A hardened steel ring, 430 mm across and 20 mm wide, turns slowly on two rollers and carries the moving half of a telescope mount. This is the roller that only supports. It is pressed with 1,250 N and turns at up to 10 rpm, dry, in desert dust and dew. Its two ball bearings, 25 × 37 × 7 mm, have their axis 230 mm from the ring's centre and stand 30 mm apart between facing sides; their inner rings measure 28.8 mm outside. After assembly the roller's axis may lie slightly askew to the ring's. Four a year.

The bearings' position fixes the tread: 230 − 215 mm leaves a radius of 15 mm. The roller is turned in one piece from 420 stainless, which resists dew and can be hardened to run dry against the ring.

A plain cylinder that stood askew would bear on one edge of the ring. The tread is therefore ground to a crown of 1,000 mm radius, which drops 0.11 mm at its ends and keeps contact near the middle. At 30 mm long, it overlaps the ring by 5 mm on each side.

The journals are 25 mm in diameter and 7 mm long, one bearing's width. The tread's ends form the shoulders. Their 0.8 mm chamfers end the flat face at 28.5 mm diameter, so it touches only the inner rings. Tread and journals are ground together after hardening, so that they run true to each other. That takes one setting between centres, for which plain ends give no hold: each end has a 60° centre hole, 2.5 mm in diameter and 5.3 mm across its mouth. No wheel can grind a sharp corner where a journal meets its shoulder, and a radius over 0.3 mm would keep the bearing off the shoulder. These corners therefore have a radius of 0.2 mm, inside the 0.3 mm that the bearings' own corners clear.

The model, in build123d:

```python
"""Idler roller: z runs along its axis, and its ends lie at -48 and -4."""

from functools import cache
from math import hypot
from build123d import *

LEAD_IN = 0.5
ROLLER_R = 15
ROLLER_CROWN = 1000  # radius along the tread: a roller that stands a little askew still bears near its middle
BLOCK_L = 52
ROLLER_BEARING = (25, 37, 7)
ROLLER_SPIGOT = 4
CENTRE_HOLE = (2.5, 5.3, 5.5)  # diameter, mouth and depth: tread and journals are ground between centres
CORNER_R = 0.2  # left by the wheel between journal and shoulder; the bearings' corners clear 0.3


def outline(points, plane=Plane.XY):
    """A closed outline; a point (x, y, radius) is rounded."""
    with BuildSketch(plane) as sketch:
        with BuildLine():
            Polyline(*(p[:2] for p in points), close=True)
        make_face()
        for x, y, radius in (p for p in points if len(p) == 3):
            fillet(sketch.vertices().sort_by_distance((x, y))[0], radius)
    return sketch.sketch


def broken(profile):
    """A turned profile; a point (r, z, size) gets a chamfer of that size."""
    points = []
    for last, (r, z, *size), following in zip([profile[-1], *profile], profile, [*profile[1:], profile[0]]):
        for other in (last, following) if size else ():
            share = size[0] / hypot(other[0] - r, other[1] - z)
            points.append((r + (other[0] - r) * share, z + (other[1] - z) * share))
        if not size:
            points.append((r, z))
    return points


def turn(profile, mode=Mode.ADD):
    revolve(outline(broken(profile), Plane.XZ), axis=Axis.Z, mode=mode)


def centre_hole(end, inward):
    """Points of a 60 degree centre hole in a turned profile, from its bottom to its mouth."""
    d, mouth, depth = CENTRE_HOLE
    return [(0, end + inward * depth), (d / 2, end + inward * depth), (d / 2, end + inward * 3**0.5 * (mouth - d) / 2), (mouth / 2, end)]


JOURNAL_R = ROLLER_BEARING[0] / 2
TREAD = (ROLLER_SPIGOT + ROLLER_BEARING[2] - BLOCK_L, -ROLLER_SPIGOT - ROLLER_BEARING[2])
TREAD_R, TREAD_EDGE = ROLLER_R + 0.05, 0.8  # before the crown is ground
ROLLER_FRONT = [*centre_hole(ROLLER_SPIGOT - BLOCK_L, 1), (JOURNAL_R, ROLLER_SPIGOT - BLOCK_L, LEAD_IN), (JOURNAL_R, TREAD[0]), (TREAD_R, TREAD[0], TREAD_EDGE), (TREAD_R, TREAD[1], TREAD_EDGE), (JOURNAL_R, TREAD[1])]
IDLER_ROLLER = [*ROLLER_FRONT, (JOURNAL_R, -ROLLER_SPIGOT, LEAD_IN), *reversed(centre_hole(-ROLLER_SPIGOT, -1))]


def crown():
    with BuildSketch(Plane.XZ) as waste:
        with Locations((ROLLER_R, sum(TREAD) / 2)):
            Rectangle(1, TREAD[1] - TREAD[0])
            with Locations((-ROLLER_CROWN, 0)):
                Circle(ROLLER_CROWN, mode=Mode.SUBTRACT)
    revolve(waste.sketch, axis=Axis.Z, mode=Mode.SUBTRACT)


@cache
def make_idler_roller():
    with BuildPart() as roller:
        turn(IDLER_ROLLER)
        rims = [e for e in roller.edges().filter_by(GeomType.CIRCLE) if abs(e.radius - JOURNAL_R) < 0.01]
        fillet([e for e in rims if TREAD[0] - 0.01 < e.center().Z < TREAD[1] + 0.01], CORNER_R)
        crown()
    return roller.part


result = make_idler_roller()
```
